- Keeps two drone batteries from sliding lengthwise off their tray. One stands at each end of the pair.
- Datum: tray's top face z = 0, tray centre, y toward this stop.
- Packs: side by side, 152 mm wide in all, ends at y = 97.5, lower edges rounded to 3 mm. They are lowered from above, by feel, in the dark.
- A balance socket sticks out 6 mm from one end of each pack at about z = 45. It must stay free.
- Tray: laminate 3 mm thick, with 3.4 mm holes at x = ±35, y = 107. Nothing may stick out below it.
- Load: take 100 N along y from a hard landing; straps hold the packs down.
- 120 a year.

A low fence is enough, since straps hold the packs down. I print it in PA12: tough, kind to a battery's wrapping, and free to have pegs and gussets in one piece.

It is 100 mm long, so it bears on both packs, and stands at y = 100, which gives them 2.5 mm of play. At 16 mm high it stays far below the balance sockets. The top 5 mm of the inner face slopes back and guides a pack in by feel.

The wall is 2.5 mm thick. With 100 N at the top of its upright face, 9 mm above the foot, it bears 900 / 104 = 9 MPa even without help. Three gussets stiffen it against knocks.

The foot is 11 mm deep and bonded to the tray. Two 3.2 mm pegs take the sideways push and set the place; they are 2.7 mm long, so they end inside the 3 mm laminate.

The part in CadQuery (millimetres):

```python
"""Pack stop. Pegged and bonded to the tray at each end of the packs, which lie toward -y. Here y = 0 is the stop's inner face, 100 mm from the tray's centre."""

import cadquery as cq

TRAY_T = 3
STOP = (100, 2.5, 16)
STOP_FOOT = (11, 2)
STOP_PEG_AT = (35, 7)

(length, wall, height), (foot, foot_t) = STOP, STOP_FOOT
part = (
    cq.Workplane("YZ")
    .polyline([(0, 0), (foot, 0), (foot, foot_t), (wall, foot_t), (wall, height), (wall / 2, height), (0, height - 2 * wall)])
    .close()
    .extrude(length / 2, both=True)
)

gusset = (
    cq.Workplane("YZ")
    .polyline([(wall, foot_t), (foot, foot_t), (wall, height)])
    .close()
    .extrude(wall / 2, both=True)
)
for k in (-1, 0, 1):
    part = part.union(gusset.translate((k * STOP_PEG_AT[0], 0, 0)))

pegs = (
    cq.Workplane("XY")
    .pushPoints([(side * STOP_PEG_AT[0], STOP_PEG_AT[1]) for side in (-1, 1)])
    .circle(1.6)
    .extrude(-(TRAY_T - 0.3))
)
part = part.union(pegs).faces("<Z").edges().chamfer(0.4)

result = part
```
